A safety scanner is raised into a robot from below and must come back to the same place and angle after each service. The 4 mm floor plate has an opening 82.5 mm square with 4 mm corner radii. A way for the scanner's plugs, 54 mm wide, runs out of its rear side to 62 mm behind its centre, and a cover plate 3 mm thick closes both from underneath. The scanner's case is 80 mm square with four M3 threads, 8 mm deep, on a 46 mm square, and its foot must sit 10 mm above the floor plate's underside. M3 x 20 screws pass up through cover and part into a scanner of 0.5 kg. The robot is built 500 times a year.

The part is both spacer and locator, so I make it a solid block of the height asked: 10 mm aluminium plate, laser cut. Alignment comes from the floor's opening itself. An 82 mm square with the same 4 mm corners has 0.5 mm of play in it, which holds the part's angle to 0.39 degrees either way. The scanner can turn another 0.35 degrees on the part, as its screws have 0.2 mm of room all round at 32.5 mm from the centre. So scanner, part and cover stay screwed together in service and come out as one; a scanner that has been unscrewed can sit up to 0.74 degrees off, and its angle must be set anew. A round spigot would centre but not clock.

At 10 mm it fills the floor's 4 mm and stands 6 mm above, so the scanner's case rests on its whole face.

The four holes are 3.4 mm, the normal clearance for M3, and are drilled after cutting, since a laser makes poor holes this small in plate this thick. A 20 mm screw passes 3 + 10 mm and enters the scanner by 7 mm, 1 mm short of the thread's end.

CAD program (FreeCAD, mm):

```python
"""Lidar pilot."""

import FreeCAD as App
import Part
from FreeCAD import Vector

SIDES = (-1, 1)
LIDAR_CASE_W = 80
CLEAR = {3: 3.4, 4: 4.5, 5: 5.5, 6: 6.6, 8: 9}  # ISO 273 medium
LIDAR_SCREWS = [(i * 23, j * 23) for i in SIDES for j in SIDES]
LIDAR_PILOT = LIDAR_CASE_W + 2
LIDAR_PILOT_T = 10
ORIGIN = [(0, 0)]


def rounds(d, low, high, at=ORIGIN):
    return [Part.makeCylinder(d / 2, high - low, Vector(x, y, low)) for x, y in at]


def pads(size, r, low, high):
    """A centred rectangular pad with corner radius r."""
    width, depth = size
    pad = Part.makeBox(width, depth, high - low, Vector(-width / 2, -depth / 2, low))
    corners = [
        e
        for e in pad.Edges
        if abs(e.CenterOfMass.z - (low + high) / 2) < 1e-6
    ]
    return pad.makeFillet(r, corners)


pilot = pads((LIDAR_PILOT, LIDAR_PILOT), 4, 0, LIDAR_PILOT_T)
pilot = pilot.cut(rounds(CLEAR[3], 0, LIDAR_PILOT_T, LIDAR_SCREWS))

result = pilot
Part.show(result)
```
